The side wall of a vehicle's rear housing is 1.5 mm steel sheet. A lashing tab is screwed to it above, and a guard's link below. Between them the sheet flexes when the lashing pulls; this part stiffens it from outside.

- Datum: the link's screw; x toward the vehicle's middle, z up.
- The link covers the wall to 13 mm above the screw.
- The tab's lower edge runs from x = 16, z = 114 to x = 56, z = 133.
- Tab and link must come off without touching this part.
- The lashing pulls with about 600 N.
- The left and right walls mirror each other.
- Mud, rain, and hands that reach for the lashing.
- Two per vehicle, 80 a year.

What the sheet lacks is depth, and a narrow flat bar on its face gives that with little metal. Set on edge, the same bar would be stiffer still, but it would stand out 8 mm where hands reach. I cut it from 3 mm S235, 8 mm wide and 97 mm long, and weld it on. A 30 mm wide strip of the wall becomes about twelve times as stiff with the bar as without it (106 against 8 mm⁴).

It runs slantwise from x = 62, z = 113 down to x = 18, z = 26, so it bridges most of the free sheet between the tab and the link. Each end stops more than 10 mm short of its neighbour, which leaves both free to be unscrewed.

Folding a bead into the wall instead would need a press tool, for 80 walls a year. The bar is flat and the same on both faces, so one piece serves left and right. Its corners are rounded to 2 mm, and it is small enough to be tumbled, so no sharp edge meets a hand.

The part in CadQuery (millimetres):

```python
"""Wall rib. Runs slantwise over a tail wall, from its lashing tab toward the guard's link.

Here x counts outward from the deck's middle, against the brief's x, y is the height above the ground, and z the thickness.
The link's screw, the brief's datum, lies at x = 1130.5, y = 422.
"""

import math
import cadquery as cq

MAIN_HALF = 1151
PAD_T = 8
SKIN_T = 1.5
BOX_FACE = MAIN_HALF + PAD_T + SKIN_T
WALL_RIB = [(BOX_FACE - 92, 535), (BOX_FACE - 48, 448)]
WALL_RIB_SIZE = (8, 3)

(a, b), (w, t) = WALL_RIB, WALL_RIB_SIZE
middle = ((a[0] + b[0]) / 2, (a[1] + b[1]) / 2, 0)
along = (b[0] - a[0], b[1] - a[1], 0)

rib = (
    cq.Workplane(cq.Plane(origin=middle, xDir=along, normal=(0, 0, 1)))
    .rect(math.dist(a, b), w)
    .extrude(t)
    .edges("|Z")
    .fillet(2)
)

result = rib
```
